A patient's right shoe rests in this shell on a motorised leg trainer. Datum: the pedal's axis at the outer face of an upright steel plate; x toward the heel, z up. A steel sole plate joins it 78 below, falling 3 degrees outward, and carries up to 1,000 N.

Sole screws (M4) are at x -55 and 37, 57 out. Wall screws (M4) are at x, z of (-44, 1), (28, 14), (40, -52), (-68, -30) and (40, -30). The pivot's end, 20 across, turns with the crank and stands 5.6 proud at the datum; its screw and washer, which hold the pedal on, are fitted last, from inside the shell. A 2 mm ABS panel with the same window as the shell lines the upright wall inside, under the wall screws' heads. A calf support's screws meet the steel at (48, 16), with a 15 mm washer, and at (54, -42), an M5 tip. Two straps are riveted outside at x -68 and 40, 18 above the sole. Shoes are up to 100 wide and of any length; helpers lay the leg in from the outside. Yearly need: 150.

The steel carries the load, so the shell only has to locate the shoe and spread pressure. ABS sheet, vacuum formed to a wall of about 2.75 mm, suits that and wipes clean.

The sole is 228 mm long and 115 mm wide, with 49 mm heel corners. The toe is open, so a longer shoe lies flat and overhangs. Forming needs 3 degrees of draft. Because the sole plate falls by the same angle, the inner wall comes out upright and lies flat on the steel.

That wall rises to about 28 mm above the axis toward the heel. The outer one is cut down to roughly 32 mm above the sole plate along the foot, so a limp leg can be laid in sideways, yet the strap rivets still have material.

A 34 mm window clears the pivot's end sideways. But that end turns, and it stands 0.6 mm out of the lined wall (5.6 less 3 to the wall's inner face and 2 for the panel), where a bare window would let it rub the shoe or catch a lace. So I ask the panel's designer for a closed ABS cap over the window, 44 mm across, 4 mm high and 2 mm thick, with rounded edges that chafe neither shoe nor strap; it leaves 1.4 mm over the pivot. Of the sole's 115 mm, two walls of 3, the panel's 2 and the cap's 4 leave 103 mm for a shoe of 100. The cap must come off again, since the pivot's screw is reached through the window, so two flat ears, 2 mm thick, hold it under the heads of the wall screws at (-44, 1) and (28, 14). These two are M4 x 12 instead of M4 x 10, and so still enter the steel by 5 mm (12 less 2 for the ear, 2 for the panel and 3 for the wall). The shell's window and screw holes suit the cap as they are. It goes on after the pivot's screw, and no patient uses the pedal without it. A notch 20 mm wide, open at the rim, lets the calf support's washer bear on steel, since plastic under it would creep and loosen the joint.

CAD program (build123d, mm):

```python
"""Right foot shell. y points outward from the steel plate's inner face, which lies 6 inward of the brief's datum."""

from functools import cache
from math import acos, radians, sin, tan
from build123d import *

SIDES = LEFT, RIGHT = -1, 1
CLEAR = {3: 3.4, 4: 4.5, 5: 5.5, 6: 6.6, 8: 9, 10: 11}  # ISO 273 clearance holes
RIVET_HOLE = 4.1
CUT = Mode.SUBTRACT
WALL = 3
LEAD = 8
FORM_PLAY = 0.25  # the free side of a formed wall comes out up to this much proud
BRACKET_T = 6
SOLE_Z = -78
SOLE_CANT = 3
WEB_T = 2
SOLE_L, SOLE_W, SOLE_R, HEEL_R, TOE_TRIM = 228, 115, 12, 49, 30  # the toe is open, so that a shoe of any length lies flat
SOLE = [(-SOLE_L / 2 - TOE_TRIM, 0, 22), (SOLE_L / 2, 0, HEEL_R), (SOLE_L / 2, SOLE_W, HEEL_R), (-SOLE_L / 2 - TOE_TRIM, SOLE_W, 22)]
SHELL_RIM = [(-135, -52), (-108, -52, 11), (-104, -13, 10), (-12, 25, 60), (60, 28, 60), (145, 8)]
SHELL_SCOOP, SCOOP_FROM = [(-135, -52), (64, -52, 30), (122, 40)], 52
SOLE_SCREW_AT = [(-55, 57), (37, 57)]
FOOT_PANEL_T, FOOT_PANEL_SCREW_AT, HUB_WINDOW, STEM_NOTCH = 2, [(-44, 1), (28, 14), (40, -52)], 34, 20  # the first two screws also hold the cap, a piece of its own, that closes the window
HARNESS_X = -14
HARNESS_PITCH = 108
HARNESS_SCREW_Z = -30
HARNESS_RIVET_Z = 18
STEM_AT = (50, -6)
STEM_LEAN = -6
STEM_BOLT_S = 22
STEM_PITCH = 58
STEM_SCREW_S = STEM_BOLT_S - STEM_PITCH


def moved_in(corners, by, closed=True):
    """Corners (x, y, radius) with every side moved to its left."""
    points, out = [Vector(*c[:2]) for c in corners], []
    for k, p in enumerate(points):
        before = (p - points[k - 1]).normalized() if closed or k else None
        after = (points[(k + 1) % len(points)] - p).normalized() if closed or k < len(points) - 1 else before
        before = after if before is None else before
        mitre = Vector(-before.Y - after.Y, before.X + after.X) / (1 + before.dot(after))
        radius = corners[k][2] - (by if before.cross(after).Z > 0 else -by) if corners[k][2:] else 0
        out.append(((p + mitre * by).X, (p + mitre * by).Y, *([radius] if radius > 0 else [])))
    return out


def outline(corners, plane=Plane.XY, inset=0):
    """A face from corners (x, y) or (x, y, radius), facing along the plane's normal."""
    if sum(a[0] * b[1] - a[1] * b[0] for a, b in zip(corners, [*corners[1:], corners[0]])) < 0:
        corners = corners[::-1]
    corners = moved_in(corners, inset)
    points, turns, edges = [Vector(*c[:2]) for c in corners], [], []
    for k, p in enumerate(points):
        back, on = (points[k - 1] - p).normalized(), (points[(k + 1) % len(points)] - p).normalized()
        if corners[k][2:]:
            r, half = corners[k][2], acos(back.dot(on)) / 2
            turns.append((p + back * r / tan(half), p + (back + on).normalized() * (r / sin(half) - r), p + on * r / tan(half)))
        else:
            turns.append((p,))
    for turn, following in zip(turns, [*turns[1:], turns[0]]):
        if len(turn) == 3:
            edges.append(Edge.make_three_point_arc(*turn))
        if (following[0] - turn[-1]).length > 1e-6:
            edges.append(Edge.make_line(turn[-1], following[0]))
    return Face(Wire(edges)).transform_shape(plane.reverse_transform)


def facing(at, way, x=None):
    """A place whose z points along way."""
    return Location(Plane(at, x_dir=x, z_dir=way))


def outward(side, x, y, z):
    """A place at y from the middle on that side, whose z points outward."""
    return facing((x, side * y, z), (0, side, 0), (1, 0, 0))


STEM = Pos(STEM_AT[0], 0, STEM_AT[1]) * Rot(0, STEM_LEAN, 0)


def drafted(plan, height, draft, edge, inset):
    """A dish below z = 0 and LEAD above it, whose plan holds at z = 0."""
    with BuildPart() as p:
        extrude(-outline(plan, Plane.XY.offset(LEAD), inset - LEAD * tan(radians(draft))), LEAD + height - inset, taper=draft)
        fillet(p.edges().group_by(Axis.Z)[0], edge - inset)
    return p.part


SOLE_PLACE = Pos(0, BRACKET_T, SOLE_Z) * Rot(-SOLE_CANT, 0, 0)  # canted by the shell's draft, so that its inner wall stands upright
FORM_H = 112
OUTER_WALL_PLACE = SOLE_PLACE * Pos(0, SOLE_W, 0) * Rot(-SOLE_CANT, 0, 0)
HARNESS_AT = [HARNESS_X + k * HARNESS_PITCH / 2 for k in (-1, 1)]


def foot_body(inset):
    plan = moved_in(SOLE, -FORM_H * tan(radians(SOLE_CANT)))
    return drafted(plan, FORM_H, SOLE_CANT, SOLE_R, inset).transform_shape(Plane(SOLE_PLACE * Pos(0, 0, FORM_H)).reverse_transform)


def above(line):
    return [*line, (line[-1][0], 80), (line[0][0], 80)]


PANEL_FACE = BRACKET_T + WALL + FOOT_PANEL_T
SOLE_SCREWS = [SOLE_PLACE * Pos(x, y, WALL) for x, y in SOLE_SCREW_AT]
WALL_SCREW_AT = [*FOOT_PANEL_SCREW_AT, *[(x, HARNESS_SCREW_Z) for x in HARNESS_AT]]
HARNESS_RIVETS = [OUTER_WALL_PLACE * outward(RIGHT, x, WEB_T, HARNESS_RIVET_Z) for x in HARNESS_AT]
STEM_SCREW_AT, STEM_BOLT_AT = [(p.X, p.Z) for p in ((STEM * Pos(0, 0, s)).position for s in (STEM_SCREW_S, STEM_BOLT_S))]


def stem_notch():
    """Room for the head and washer of the stem's upper screw, which bear on the steel."""
    with BuildSketch() as s:
        with Locations((STEM_BOLT_AT[0], STEM_BOLT_AT[1] + STEM_NOTCH / 2)):
            SlotCenterToCenter(STEM_NOTCH, STEM_NOTCH, 90)
    return s.face()


@cache
def make_right_foot_shell():
    with BuildPart() as p:
        add(foot_body(FORM_PLAY) - foot_body(WALL))
        split(bisect_by=Plane.YZ.offset(-SOLE_L / 2))
        extrude(outline(above(SHELL_RIM), Plane.XZ), 200, both=True, mode=CUT)
        extrude(outline(above(SHELL_SCOOP), Plane.XZ.offset(-SCOOP_FROM)), -100, mode=CUT)
        extrude(Plane.XZ * stem_notch(), PANEL_FACE, both=True, mode=CUT)
        for places, d in (([outward(RIGHT, 0, BRACKET_T, 0)], HUB_WINDOW), (SOLE_SCREWS + [outward(RIGHT, x, BRACKET_T, z) for x, z in WALL_SCREW_AT], CLEAR[4]), (HARNESS_RIVETS, RIVET_HOLE),
                          ([outward(RIGHT, STEM_SCREW_AT[0], BRACKET_T, STEM_SCREW_AT[1])], CLEAR[5])):  # the last clears the stem's lower screw
            with Locations(*places):
                Hole(d / 2, 2 * WALL)
    return p.part


result = make_right_foot_shell()
```
